A three-bore dispensing tip, 3 mm across, must stand upright at the end of a robot's arm yet lift freely by up to 4 mm when it touches a well's floor. The holder asked for here sits in the arm's nose, which is 12 thick and has an 8 H7 bore with an M3 set screw from the front; behind the axis, the arm steps up at 9 mm. Rubber rings on the tip, 6.5 across, rest on the holder's top and set the tip's height, and a small plastic guide with a 5 mm bore is pressed on its lower end, which dips into vial mouths 14 wide. It carries 20 g at most, gets wet with salt solution and is needed 30 times a year.

The tip must slide but not lean, so the bore is 3.2, with 0.1 mm round the tip, and 25.8 mm long.

All diameters share one axis, which makes this a lathe part, with bore, shank, cone and spigot cut in a single chucking. Stainless 303 turns well, but the sulphur in it lets salt solution pit it. The part must be made of stainless 316 instead, which turns more slowly; at 30 a year that costs little.

The shank is 7.98 across and 12 long, a close slip fit in the arm. A flange 15.5 across and 5.5 thick seats on the nose and stays 1.25 mm clear of the step behind. Its top has a recess 8 across and 0.2 deep, in which the lowest ring rests.

Below the arm, a cone narrows from the shank to 6.5 mm over 5.5 mm, so it enters the vials easily. It ends in a knurled spigot 5.04 across and 3 long, which holds the guide by its press fit.

The part in CadQuery (millimetres):

```python
"""Collet."""

import cadquery as cq

LEAD_IN = 0.5
PLAY = 0.02  # off the shank's diameter, for its H7 bore; added to the spigot's radius, for the press fit
NOSE_H = 12
COLLET_D, COLLET_T, COLLET_SHANK, COLLET_CONE, COLLET_SPIGOT, COLLET_BORE = 15.5, 5.5, 8, (6.5, 5.5), (5, 3), 3.2
COLLET_SEAM = 0.2  # depth of the recess in the flange's top


def turned(profile):
    """Revolves (radius, z) points about z."""
    return cq.Workplane("XZ").polyline(profile).close().revolve(360, (0, 0), (0, 1))


def collet_profile():
    """The flange bears at z = 0."""
    shank, cone, spigot = (COLLET_SHANK - PLAY) / 2, -NOSE_H - COLLET_CONE[1], COLLET_SPIGOT[0] / 2 + PLAY
    end = cone - COLLET_SPIGOT[1]
    return [(COLLET_BORE / 2, end), (spigot - 0.3, end), (spigot, end + 0.3), (spigot, cone), (COLLET_CONE[0] / 2, cone), (shank, -NOSE_H), (shank, 0),
            (COLLET_D / 2, 0), (COLLET_D / 2, COLLET_T - LEAD_IN), (COLLET_D / 2 - LEAD_IN, COLLET_T),
            (COLLET_SHANK / 2, COLLET_T), (COLLET_SHANK / 2, COLLET_T - COLLET_SEAM), (COLLET_BORE / 2, COLLET_T - COLLET_SEAM)]


result = turned(collet_profile())
```
